Two heavy battery leads in a generator set, one 11.6 mm thick and one in an 18 mm conduit, run down past the battery tray and must never touch the alternator, which rocks on rubber mounts. Each needs an upright that takes cable ties 133 and 268 mm above the deck; it can be fixed to the deck and to the outside of the tray, whose wall reaches from 63 to 107 mm. At the closer place the alternator's frame comes within 31 mm of that wall's plane, and a lead may tug the upper tie with 100 N. Make 600 a year.

The upright has to fit a 31 mm gap and hardly bend in it. I use a flat bar, 20 x 8, which leaves 23 mm to the alternator. At the closer place the 11.6 mm lead is tied along the bar's edge, where it stands 1.8 mm proud of the face and 21 mm stay free. It must not lie on the face toward the alternator, where only 11 mm would be left.

Above the tray's wall it stands free for 161 mm up to the top tie. A tug of 100 N bends it there by 100 x 161³ / (3 x 210,000 x 853) = 0.8 mm. A 3 mm strip would give 15 mm, half of the gap.

The width of 20 gives the 18 mm conduit a full face to lie on. Ties go round the whole bar, so it needs no slots. It ends 17 mm above the upper tie, and its top corners are rounded to 6.

It is laser cut from 8 mm S235 plate, 285 long, and tumbled, because a sharp edge would wear into the insulation of a lead that carries the starting current. Then it is welded in and powder coated with the skid.

CAD program (build123d, mm):

```python
"""Lead bar. z = 0 is the underside of the tray's floor, 63 mm above the deck; y = 0 lies on the tray's wall."""

import math
from build123d import *

SKID_H = 250
TRAY_Z = 313
LEAD_BAR_W = 20
LEAD_BAR_T = 8
LEAD_BAR_TOP = 222
WAY = {"X": (1, 0, 0), "Y": (0, 1, 0), "Z": (0, 0, 1)}


def outline(*corners):
    """A sketch through corners (u, v) or (u, v, radius)."""
    points, runs = [Vector(*c[:2]) for c in corners], []
    for k, (corner, point) in enumerate(zip(corners, points)):
        radius = corner[2] if len(corner) > 2 else 0
        if radius:
            back, on = (points[k - 1] - point).normalized(), (points[(k + 1) % len(points)] - point).normalized()
            half = math.acos(back.dot(on)) / 2
            reach, crown = radius / math.tan(half), radius / math.sin(half) - radius
            runs.append((point + back * reach, point + (back + on).normalized() * crown, point + on * reach))
        else:
            runs.append((point,))
    edges = []
    for run, following in zip(runs, runs[1:] + runs[:1]):
        if len(run) == 3:
            edges.append(Edge.make_three_point_arc(*run))
        if (following[0] - run[-1]).length > 1e-6:
            edges.append(Edge.make_line(run[-1], following[0]))
    return Face(Wire(edges))


def pad(axis, start, end, *sketches, mode=Mode.ADD):
    """Extrudes along an axis; sketches are in (y, z), (x, z) or (x, y)."""
    low = min(start, end)
    plane = {"X": Plane.YZ.offset(low), "Y": Plane.XZ.offset(-low), "Z": Plane.XY.offset(low)}[axis]
    extrude([plane * s for s in sketches], amount=abs(end - start), dir=WAY[axis], mode=mode)


def cut(axis, start, end, *sketches):
    pad(axis, start, end, *sketches, mode=Mode.SUBTRACT)


def flat(axis, start, end, sketch, *holes):
    """A piece of one outline, with its holes."""
    with BuildPart() as part:
        pad(axis, start, end, sketch)
        if holes:
            cut(axis, start, end, *holes)
    return part.part


x, foot = LEAD_BAR_W / 2, SKID_H - TRAY_Z

result = flat("Y", 0, LEAD_BAR_T, outline((-x, foot), (x, foot), (x, LEAD_BAR_TOP, 6), (-x, LEAD_BAR_TOP, 6)))
```
